- Holds a clockwise propeller on its motor. The user fits it by hand: press down, twist 60° against the spin, let go.
- Datum: the flat top of the motor's cap, 23.4 mm across, with three M1.6 threads on a 17.2 mm circle. Midway between the threads are the motor's three air vents, 2.2 wide, on 64° arcs of a 20 mm circle.
- Propeller hub: 6.4 mm stem with three lugs at 120°, 1.4 thick, their tops 3.4 above the datum when locked. Each lug is 3.2 wide and reaches 4.7 mm from the axis. On the flank that leads in the twist, a toe 1.3 wide reaches 5.5.
- The counter-clockwise hub has lugs 2.2 wide that reach 5.5 mm. It must not go in.
- A 9 mm coil spring rises from the cap and pushes the lugs up with 6 N. It must not fall out when the propeller is off.
- Lift 7.2 N; torque 0.16 N·m, either way.
- 40,000 a year, -10 to 40 °C.

The seat is a bayonet, and its pockets and ribs come straight from the mould. PA6-GF30 takes the pressure, which is highest in braking, on the lugs' shorter flanks: 0.16 N·m on three flanks at about 3.7 mm radius is 14 N each, or 13 MPa on 1.4 × 0.8 mm.

A 20.4 mm disc, 1.3 thick, takes the screws. On it stands a ring 13.8 mm across, which just clears their heads. A full disc would cover 1.3 mm of the vents' 2.2 mm width, so it is cut back to 8.7 mm from the axis, over 80° midway between each two screws. The vents begin at 8.9 mm and stay open. The ring's top is a ledge with a 6.8 mm hole, smaller than the spring, so the spring stays in.

Three gaps in the ledge admit the lugs. They copy the hub's outline with 0.15 mm of play. Beyond the short lug's reach they are only 1.6 mm wide, so the other hub's 2.2 mm lugs don't pass.

Pockets lie 60° further on, 0.8 mm deep, with 1.1 mm of ledge above them. Their square walls drive and brake the hub. Ribs below end the twist there, and the propeller's drag pushes toward them.

CAD program (build123d, mm):

```python
"""Propeller seat CW. The datum, the top of the motor's cap, lies at z = 17."""

import math
from build123d import *

DRAFT = 1
CAP_TOP = 17
SEAT_BOLTS = 17.2
SEAT_D, SEAT_T, RING_D, RING_TOP = 20.4, 1.3, 13.8, 21.5
RELIEF_R, RELIEF_ARC = 8.7, 80  # between the screws the disc is cut back, clear of the cap's vents
LUGS = {1: (5.5, 2.2), -1: (4.7, 3.2)}
LEDGE_T = 1.1
POCKET_H = 0.8
STEM_D = 6.4
TWIST = 60
TOE_REACH, TOE_W = LUGS[1][0], 1.3  # on the leading flank of each short lug: it meets the seat's rib, and its gap is too narrow for a long lug


def polygon(points):
    """A face through the points; a third number rounds that corner."""
    face = Face(Wire.make_polygon([(p[0], p[1], 0) for p in points]))
    for p in points:
        if len(p) > 2 and p[2]:
            face = face.fillet_2d(p[2], [face.vertices().sort_by_distance((p[0], p[1], 0))[0]])
    return face if face.normal_at().Z > 0 else -face


def polar(r, angle):
    return r * math.cos(math.radians(angle)), r * math.sin(math.radians(angle))


def sector(r0, r1, middle, arc):
    a = [middle - arc / 2, middle, middle + arc / 2]
    return Face(Wire([Edge.make_line(polar(r0, a[0]), polar(r1, a[0])), Edge.make_three_point_arc(*[polar(r1, t) for t in a]),
                      Edge.make_line(polar(r1, a[2]), polar(r0, a[2])), Edge.make_three_point_arc(*[polar(r0, t) for t in a[::-1]])]))


def pulled(face, start, end, draft, way):
    face = face.translate(way * start)
    run = way * (end - start)
    face = face if face.normal_at().dot(run) > 0 else -face
    return Solid.extrude_taper(face, run, draft) if draft else Solid.extrude(face, run)


def slab(face, z0, z1, draft=0):
    """An outline in x and y, true at z0 and drawn to z1; it narrows by the draft."""
    return pulled(face, z0, z1, draft, Vector(0, 0, 1))


def block(x0, x1, y0, y1, z0, z1):
    return Solid.make_box(abs(x1 - x0), abs(y1 - y0), abs(z1 - z0), Plane((min(x0, x1), min(y0, y1), min(z0, z1))))


def rod(at, way, d, start, end, draft=0):
    """A round of diameter d at start, measured from at along way; toward its end it grows by the draft."""
    way, length = Vector(way).normalized(), abs(end - start)
    plane = Plane(Vector(at) + way * start, z_dir=way * (end - start))
    return Solid.make_cone(d / 2, d / 2 + length * math.tan(math.radians(draft)), length, plane) if draft else Solid.make_cylinder(d / 2, length, plane)


def post(x, y, d, z0, z1, draft=0):
    return rod((x, y, 0), (0, 0, 1), d, z0, z1, draft)


def cut(*shapes):
    add(list(shapes), mode=Mode.SUBTRACT)


def bolts(circle, count=3, first=0):
    return [polar(circle / 2, first + k * 360 / count) for k in range(count)]


LUG_TOP = RING_TOP - LEDGE_T
LEDGE_Z = LUG_TOP - POCKET_H
SEAT_ROOM_D, LUG_ANGLES = 11.4, (90, 210, 330)


def lugs(spin, z0, z1, play=0, turn=0):
    reach, width = LUGS[spin]
    tab = lambda r, w: block(0, 9, width / 2 - w - play, width / 2 + play, z0, z1) & post(0, 0, 2 * (r + play), z0 - 1, z1 + 1)
    lug = tab(reach, width) if spin > 0 else tab(reach, width) + tab(TOE_REACH, TOE_W)
    return [lug.rotate(Axis.Z, a + turn) for a in LUG_ANGLES]


spin = -1

width = LUGS[spin][1]
rib = slab(polygon([(4.65, 0), (6.1, 0), (6.1, -spin * 1.2), (4.4, -spin * 1.2)]), LEDGE_Z + 0.1, CAP_TOP + 0.6).translate((0, -spin * (width / 2 + 0.06)))
with BuildPart() as part:
    add([post(0, 0, SEAT_D, CAP_TOP, CAP_TOP + SEAT_T), post(0, 0, RING_D, CAP_TOP + SEAT_T, RING_TOP, -DRAFT)])
    cut(post(0, 0, SEAT_ROOM_D, LEDGE_Z, CAP_TOP - 1, DRAFT), post(0, 0, STEM_D + 0.4, CAP_TOP, RING_TOP + 1), *[post(x, y, 1.8, CAP_TOP - 1, RING_TOP) for x, y in bolts(SEAT_BOLTS)])
    add([rib.rotate(Axis.Z, a) for a in LUG_ANGLES])
    cut(*lugs(spin, LEDGE_Z - 0.05, LUG_TOP, 0.05), *lugs(spin, LEDGE_Z - 0.05, RING_TOP + 1, 0.15, spin * TWIST))
    cut(*[slab(sector(RELIEF_R, SEAT_D / 2 + 1, a, RELIEF_ARC), CAP_TOP - 1, CAP_TOP + SEAT_T + 1) for a in (60, 180, 300)])

result = part.part
```
